This is the front of a benchtop glue robot's base, and it carries the operator's controls. Heights are from the bench; sideways positions are from the machine's middle.

- It closes a base 700 mm wide, from 15 to 135 mm high, against a flat front plane.
- Two corner brackets meet its rear at 276 mm either side, with M5 holes at heights 38 and 98. Their feet cover the rear from 268 to 318 mm either side, at heights 30 to 106.
- Controls: four buttons (19.5 mm holes, 22 mm hexagon nuts behind), an emergency stop (22.5 mm hole, 26 mm nut), a rocker switch (22 x 28 mm) and a D-sub socket (19.6 x 11.4 mm, screws 25 mm apart).
- Bodies reach 26 mm behind the panel. A hand tool must reach every nut.
- Work tables run out 21 mm over it, their undersides at 176 mm. The buttons must stay easy to see and press.
- It may project 75 mm. An earth wire needs an M4 point.
- Flat plates close both ends. 400 a year.

The section is the same over all 700 mm, so I extrude it in 6063, saw it and rout the openings. Buttons on a flat top would lie close to the moving tables, so they go on a face sloping at 40°, ahead of the table edge. The section projects 60 mm. The rocker and socket sit lower, in the upright chin.

Walls are 3 mm. The rear is 6 mm thick so that the bracket screws get over seven turns of M5 thread. A slot 37 mm high runs along it for wiring, but a socket wrench won't pass there. Behind each button I widen the slot into a window 32 mm wide and 74 mm high, which lets a 22 mm nut through; the stop's larger nut gets 38 mm. The outermost button, 297 mm to the operator's right, has its window behind a corner bracket once the nose is mounted. Its nut must be tightened before that, and to change this button the nose has to come off its four bracket screws. Five screw ports run through the section and are tapped M5 at the ends, so the end plates need no brackets. The M4 earth thread is in the rear wall.

CAD program (CadQuery, mm):

```python
"""Nose. Lies along X, which points to the operator's right."""

import math
import cadquery as cq


def both(size, middle=0):
    return (middle - size, middle + size)


CORE = {3: 2.5, 4: 3.3, 5: 4.2, 6: 5, 8: 6.8}
FOOT_H = 15
BASE_H = 120
BASE_HALF = 350
DECK_Z = FOOT_H + BASE_H
SKIN = 3
SIDE_W = 32
INNER_HALF = BASE_HALF - SIDE_W
ANGLE_Z = 68
ANGLE_NOSE_HOLE = 42
ANGLE_NOSE_Z = both(30, ANGLE_Z)
SLOPE_TOP, SLOPE_FOOT = (-15, DECK_Z), (-60, 97)
CHIN_X, CHIN_Z = -48, (71, 63)
NOSE_OUTLINE = [(0, FOOT_H), (0, DECK_Z), SLOPE_TOP, SLOPE_FOOT, (SLOPE_FOOT[0], CHIN_Z[0]), (CHIN_X, CHIN_Z[1]), (CHIN_X, FOOT_H)]
NOSE_PORTS = [(-14, 129, 280), (-5.5, 109, 180), (-54, 87, 0), (-5.5, 49, 180), (-42.5, 20.5, 45)]
NOSE_OPENING, NOSE_FLANGE = (54, 91), 6
BUTTONS_Y, STOP_Y = (243, -135, -189, -297), -243
BUTTON_HOLE, STOP_HOLE = 19.5, 22.5
NUT_WINDOWS = [(y, 32) for y in BUTTONS_Y] + [(STOP_Y, 38)]  # in the rear flange, for a socket wrench on each panel nut
NUT_WINDOW_Z, NUT_WINDOW_R, NUT_WINDOW_DEPTH = (42, 116), 5.5, 10.5
ROCKER_AT, ROCKER_HOLE, CUT_OUT_R = (-262, 39), (22, 28), 2.6
SOCKET_AT, SOCKET_HOLE, SOCKET_SCREWS = (281, 34), (19.6, 11.4), both(12.5)  # D-sub, shell size E
NOSE_EARTH_AT = (-255, 35)


def section():
    return cq.Workplane("YZ", origin=(-BASE_HALF, 0, 0))


def bar(ys, zs):
    return (
        section()
        .center(sum(ys) / 2, sum(zs) / 2)
        .rect(ys[1] - ys[0], zs[1] - zs[0])
        .extrude(2 * BASE_HALF)
    )


def corners(body, points):
    return body.edges("|X").filter(
        lambda e: any(math.dist((e.Center().y, e.Center().z), p) < 0.01 for p in points)
    )


def drill(plane, points, d, depth):
    return cq.Workplane(plane).pushPoints(points).circle(d / 2).extrude(depth)


def window(x, y, z, size, radius, depth):
    shape = cq.Sketch().rect(*size).vertices().fillet(radius)
    return cq.Workplane("XZ", origin=(x, y, z)).placeSketch(shape).extrude(depth)


def screw_ports(body, ports, m):
    """Ports at the tap's core size, each slit open in its direction."""
    centres = [p[:2] for p in ports]
    body = body.union(section().pushPoints(centres).circle(m / 2 + 2).extrude(2 * BASE_HALF))
    body = body.cut(section().pushPoints(centres).circle(CORE[m] / 2).extrude(2 * BASE_HALF))
    for y, z, opening in ports:
        slit = (
            section()
            .transformed(offset=(y, z, 0), rotate=(0, 0, opening))
            .rect(m / 2 + 2.2, 2 * CORE[m] * 0.28, centered=(False, True))
            .extrude(2 * BASE_HALF)
        )
        body = body.cut(slit)
    return body


def nose_outline():
    skin = section().polyline(NOSE_OUTLINE).close().extrude(2 * BASE_HALF)
    skin = corners(skin, NOSE_OUTLINE[2:5]).fillet(6)
    return corners(skin, NOSE_OUTLINE[5:]).fillet(4)


def nose_section():
    room = (
        section()
        .polyline(NOSE_OUTLINE)
        .close()
        .offset2D(-SKIN, "intersection")
        .extrude(2 * BASE_HALF)
        .intersect(bar((SLOPE_FOOT[0], -NOSE_FLANGE), (FOOT_H, DECK_Z)))
        .edges("|X")
        .fillet(2)
    )
    body = nose_outline().cut(room).cut(bar((-NOSE_FLANGE - 1, 1), NOSE_OPENING))
    return screw_ports(body, NOSE_PORTS, 5)


SLOPE_MIDDLE = ((SLOPE_TOP[0] + SLOPE_FOOT[0]) / 2, (SLOPE_TOP[1] + SLOPE_FOOT[1]) / 2)
SLOPE_OUT = (0, SLOPE_FOOT[1] - SLOPE_TOP[1], SLOPE_TOP[0] - SLOPE_FOOT[0])

left = cq.Plane.named("YZ", origin=(-BASE_HALF, 0, 0))
right = cq.Plane.named("YZ", origin=(BASE_HALF, 0, 0))
rear = cq.Plane.named("XZ")
chin = cq.Plane.named("XZ", origin=(0, CHIN_X, 0))
slope = cq.Plane(origin=(0, *SLOPE_MIDDLE), xDir=(1, 0, 0), normal=SLOPE_OUT)

piece = nose_section()
port_centres = [p[:2] for p in NOSE_PORTS]
piece = piece.cut(drill(left, port_centres, 5, 12)).cut(drill(right, port_centres, 5, -12))

angle_holes = [(x, z) for x in both(INNER_HALF - ANGLE_NOSE_HOLE) for z in ANGLE_NOSE_Z]
piece = piece.cut(drill(rear, angle_holes, 5, NOSE_FLANGE))
piece = piece.cut(drill(rear, [(-NOSE_EARTH_AT[0], NOSE_EARTH_AT[1])], 4, NOSE_FLANGE))

piece = piece.cut(drill(slope, [(-y, 0) for y in BUTTONS_Y], BUTTON_HOLE, -(SKIN + 1)))
piece = piece.cut(drill(slope, [(-STOP_Y, 0)], STOP_HOLE, -(SKIN + 1)))

for (y, z), size in ((ROCKER_AT, ROCKER_HOLE), (SOCKET_AT, SOCKET_HOLE)):
    piece = piece.cut(window(-y, CHIN_X, z, size, CUT_OUT_R, -SKIN))

for y, w in NUT_WINDOWS:
    size = (w, NUT_WINDOW_Z[1] - NUT_WINDOW_Z[0])
    piece = piece.cut(window(-y, 0, sum(NUT_WINDOW_Z) / 2, size, NUT_WINDOW_R, NUT_WINDOW_DEPTH))

socket_screws = [(d - SOCKET_AT[0], SOCKET_AT[1]) for d in SOCKET_SCREWS]
piece = piece.cut(drill(chin, socket_screws, 3.2, -SKIN))

result = piece
```
